A cable harness, 36 mm thick, rises through the hollow waist of a robot arm and twists as the waist turns. Just above the opening it has to be tied so that it stays on the waist axis.

Measured from that axis and from the machined seat beside the opening:
- the seat is 40 mm wide and runs from 35 to 72 mm from the axis, with two M5 threads at 54 mm, 7 mm either side of the middle;
- a plastic cable bush in the opening ends 2 mm below the seat's level;
- the harness is tied 50 mm above the seat, with a cable tie up to 7 mm wide that must not slide up or down;
- pull at the tie: 150 N in any direction;
- no sharp edge may touch the harness.

Indoors, with some oil mist. 100 pieces a year.

An angle of 3 mm sheet does this with one bend. Its leg must touch the harness 18 mm from the axis while the threads lie at 54 mm, so the foot is 45 mm long and reaches out over the opening, 2 mm above the bush.

At 150 N the bend sees 150 × 50 = 7.5 N m. With a section 28 mm wide and 3 mm thick that is 180 MPa, and across the two screw holes, where the foot's reach lengthens the lever to 62 mm, up to 360. There S355 just starts to yield at the surface but does not fold; 2 mm sheet would see over 800 MPa at the holes and fold.

The leg is 60 mm tall. At 50 mm it narrows from 28 to 18 mm over a height of 8 mm, so the tie sits in a waist and cannot slide. There is also a 6 mm hole 9 mm below the tie. The foot has two 5.5 mm holes.

Laser cutting and a press brake need no tool of their own for a hundred pieces. Tumbling breaks the edges that the harness rubs on, and powder coat protects the steel.

The model, in CadQuery:

```python
"""Waist tie bracket. The seat is at z = 0; the waist axis stands at x = -37, and x points away from it."""

import cadquery as cq

CLEARANCE = {3: 3.4, 4: 4.5, 5: 5.5, 6: 6.6, 8: 9, 10: 11, 12: 13.5, 16: 18}


def grid(us, vs):
    return [(u, v) for u in us for v in vs]


TIE_T, TIE_FOOT, TIE_HALF, TIE_WAIST, TIE_HEIGHT = 3, 26, 14, (9, 8), {"Long": 100, "Short": 50, "Lead": 26}
WAIST_REACH = 19  # the foot reaches so far from x = 0 toward the waist axis, so that the leg holds the harness on it
TIE_EYE = (6, 9)  # a hole for leads that cross the leg, and how far below the waist it lies
SCREW_SIZE, BRACKET_SCREWS = 5, grid([17], (-7, 7))

height = TIE_HEIGHT["Short"]
reach = WAIST_REACH
half, band = TIE_WAIST
top = height + band + 2

t = TIE_T

# Foot and leg, with the bend between them
bracket = (
    cq.Workplane("XZ")
    .polyline([(-reach, 0), (TIE_FOOT, 0), (TIE_FOOT, t), (t - reach, t), (t - reach, top), (-reach, top)])
    .close()
    .extrude(TIE_HALF, both=True)
)
bracket = bracket.edges("|Y").edges(cq.selectors.NearestToPointSelector((-reach, 0, 0))).fillet(2 * t)
bracket = bracket.edges("|Y").edges(cq.selectors.NearestToPointSelector((t - reach, 0, t))).fillet(t)

# Waist for the tie
notches = (
    cq.Workplane("YZ", origin=(-reach, 0, 0))
    .pushPoints([(-TIE_HALF, height), (TIE_HALF, height)])
    .rect(2 * (TIE_HALF - half), band)
    .extrude(t)
)
bracket = bracket.cut(notches)
bracket = bracket.edges("|X").filter(lambda e: abs(e.Center().z - height) < band).fillet(1)
bracket = bracket.edges("|X and >Z").fillet(2)

# Eye for leads
eye = (
    cq.Workplane("YZ", origin=(-reach, 0, height - TIE_EYE[1]))
    .circle(TIE_EYE[0] / 2)
    .extrude(t)
)
bracket = bracket.cut(eye)

# Screw holes
drills = (
    cq.Workplane("XY")
    .pushPoints(BRACKET_SCREWS)
    .circle(CLEARANCE[SCREW_SIZE] / 2)
    .extrude(t)
)
bracket = bracket.cut(drills)

result = bracket
```
